- Protects a cable bundle where it passes through the hollow pivot of a robot joint.
- Datum: the outer face of the hub, positive outward.
- Hub: a 35 mm bore 8.3 mm deep, then a 32 mm hole on through the wall, which is 13 mm thick in all.
- A steel bush closes the bore. It enters to −5, has a 29 mm bore, and ends at +24.5. The bearing round it ends at +27.5.
- Hub and bush turn together, up to 265° against the next link, and the bundle twists and rubs.
- Bundle up to 17 mm thick. Its plugs, 10 × 8 mm, are passed through one at a time.
- Both ends of the passage have metal edges.
- Dry, 0 to 45 °C. Two in each robot, 600 a year.

The cables need a smooth, slippery surface with no metal edge within reach. Acetal gives that, and a round part of this size is turned in two chuckings.

The bore is 25 mm, which leaves room round a 17 mm bundle. The liner runs from −15 to +29, so it covers the hub's inner edge and stands 4.5 mm beyond the bush. Both mouths are flared, the inner one to 29.5 mm, because the bundle bends there.

A collar 34.7 mm across and 3 mm thick lies on the floor of the hub's bore. The bush shuts it in with 0.3 mm of play, so the liner needs no screw or glue. The nose is 28.8 mm across, 0.2 mm under the bush's bore, with a wall of 1.9 mm.

The model, in OpenSCAD:

```openscad
// Cable liner.
// Keeps the cables off the hub and the bush, which shut its collar in. z = 0 is the hub's face.

$fn = 96;

// lines the cables' way through J2 and J3; its ends are measured from the hub's face
bore = 25;
seat = 8.3;
hole = 32;
collar_wide = 3;
inside = 15;
outside = 29;
play = 0.2;

roller_d = 35;

collar = roller_d - 0.3;
end = hole - 0.4;
nose = 29 - play;
back = collar_wide - seat;
edge = 0.4;  // chamfer on each outside corner

// (diameter, height) corners, anticlockwise
profile = [
    [bore, 5 - inside],
    [bore + 1.5, 2 - inside],
    [bore + 4.5, -inside],
    [end - 2 * edge, -inside],
    [end, edge - inside],
    [end, -seat],
    [collar - 2 * edge, -seat],
    [collar, edge - seat],
    [collar, back - edge],
    [collar - 2 * edge, back],
    [nose, back],
    [nose, outside - edge],
    [nose - 2 * edge, outside],
    [bore + 2, outside],
    [bore + 0.6, outside - 1],
    [bore, outside - 3]
];

// A solid of revolution from (diameter, height) corners.
module turned(profile) {
    rotate_extrude()
        polygon([for (p = profile) [p[0] / 2, p[1]]]);
}

turned(profile);
```
